- The part carries a belt-driven rear wheel on a field rover. All positions are outward from the hull's side face.
- Bearings: two 6002 (15 mm bore), at -7 to +2 and +33 to +42.
- Seal sleeve: 14.98 mm bore, +42 to +54, pressed on.
- Drum hub: 14 mm bore, +54 to +72.3. Wheel hub: 14 mm bore, +72.3 to +123. Both have a keyway for a 5 x 5 x 40 key.
- A hand knob with an M8 x 16 stud pulls a 2 mm washer against the wheel hub's end and clamps the whole row.
- Worst load: 1.6 kN at +115 in a hard drop; torque up to 16.2 N m.
- Wet, gritty ground.
- Yearly need: 400.

Bending in the drop decides the material. Where the keyway reaches full width, at +60.5, the moment is 1.6 kN x 54.5 mm = 87 N m. The slotted 14 mm section has about 198 mm³, so it sees 440 MPa. Stainless 420 at 32 HRC yields near 800 MPa and resists rust.

The axle is turned, its keyway milled, then hardened and ground. Between the bearings it is 18 mm thick, and the two shoulders locate the inner rings. The journals are 15.005 mm, a light press. The outer end drops to 13.96 mm so that both hubs slide off.

One keyway from +58 to +98 spans both hubs, so a single key drives drum and wheel. The axle ends at +122, 1 mm inside the wheel hub, so the knob clamps the hub and not the axle. Its M8 thread is 17 mm deep.

CAD program (build123d, mm):

```python
"""Idler axle. z = 0 is its inner end, 8 mm inside the hull's side face, and z points outward.
Stations (S_ and the key's) count from the rover's centre plane, 70 mm inside that face."""

import math
from build123d import *

PITCH = {3: 0.5, 4: 0.7, 5: 0.8, 6: 1, 8: 1.25, 16: 1.5, 20: 1.5}
TAP_DRILL = {3: 2.5, 4: 3.3, 5: 4.2, 6: 5, 8: 6.8}
LEAD_IN = 0.5
TIGHT = 0.02  # ground press fits and keyways P9
JOURNAL_OVER = 0.005
WHEEL_BEARING = (15, 32, 9)  # 6002
S_BEARINGS = (63, 103)
S_DRUM_HUB = 124
S_HUB_END = 193
SHAFT_GROOVE_D, SHAFT_GROOVE_W = 11.5, 1.1  # DIN 471 12
S_SPACER = S_BEARINGS[0] + WHEEL_BEARING[2]
HUB_BORE, GEAR_BORE = 14, 12
JOURNAL_D = WHEEL_BEARING[0] + JOURNAL_OVER
IDLER_AXLE = [(JOURNAL_D, S_BEARINGS[0] - 1, S_SPACER), (18, S_SPACER, S_BEARINGS[1]),
              (JOURNAL_D, S_BEARINGS[1], S_DRUM_HUB - 1), (HUB_BORE - 0.04, S_DRUM_HUB - 1, S_HUB_END - 1)]
AXLE_LEAD = 1  # the largest lead-in, cut on both ends of the axle
HUB_KEY = (5, 40, 148, 3, 2.3)  # DIN 6885: width, length, station, depth in shaft, depth in hub
KNOB_THREAD, KNOB_TAPPED = 8, 17


def polygon(points, plane=Plane.XY, radius=0):
    with BuildSketch(plane) as sketch:
        with BuildLine():
            Polyline(*points, close=True)
        make_face()
        if radius:
            fillet(sketch.vertices(), radius)
    return sketch.sketch


def contour(steps, inside=False, lead=LEAD_IN):
    """(r, z) along a stepped shaft or bore, from z = 0, with a lead-in on every edge that stands out."""
    way, points = -1 if inside else 1, []
    for k, (d, start, end) in enumerate(steps):
        r, start, end = d / 2, start - steps[0][1], end - steps[0][1]
        for z, other, along in ((start, k - 1, 1), (end, k + 1, -1)):
            drop = way * (r - steps[other][0] / 2) if 0 <= other < len(steps) else 3 * lead
            c = min(lead, round(drop / 3, 1), round((end - start) / 4, 1)) if drop > 0 else 0
            points += [(r - way * c, z), (r, z + along * c)][::along] if c else [(r, z)]
    return points


def turned(outside, inside=None, lead=LEAD_IN):
    """The half section of a turned piece."""
    points = contour(outside, lead=lead)
    return polygon(points + (contour(inside, True, lead)[::-1] if inside else [(0, points[-1][1]), (0, 0)]), Plane.XZ)


def tapped_hole(d, depth):
    """A blind thread that runs down from z = 0, with its core hole three pitches deeper."""
    core, floor = TAP_DRILL[d] / 2, -depth - 3 * PITCH[d]
    with BuildPart() as hole:
        revolve(polygon([(0, 0), (d / 2, 0), (d / 2, -depth), (core, -depth), (core, floor), (0, floor - core / math.tan(math.radians(59)))], Plane.XZ), Axis.Z)
    return hole.part


steps = IDLER_AXLE
keys = [(HUB_KEY, HUB_BORE)]
groove = None

start = steps[0][1]
with BuildPart() as shaft:
    revolve(turned(steps, lead=AXLE_LEAD), Axis.Z)
    if groove:
        with BuildSketch(Plane.XY.offset(groove - start)):
            Circle(GEAR_BORE)
            Circle(SHAFT_GROOVE_D / 2, mode=Mode.SUBTRACT)
        extrude(amount=-SHAFT_GROOVE_W, mode=Mode.SUBTRACT)
    for (width, length, station, depth, _), d in keys:
        with BuildSketch(Plane.YZ.offset(d / 2 - depth)):
            with Locations((0, station - start)):
                SlotOverall(length, width - TIGHT, rotation=90)
        extrude(amount=depth, mode=Mode.SUBTRACT)
    with Locations((0, 0, steps[-1][2] - start)):
        add(tapped_hole(KNOB_THREAD, KNOB_TAPPED), mode=Mode.SUBTRACT)

result = shaft.part
```
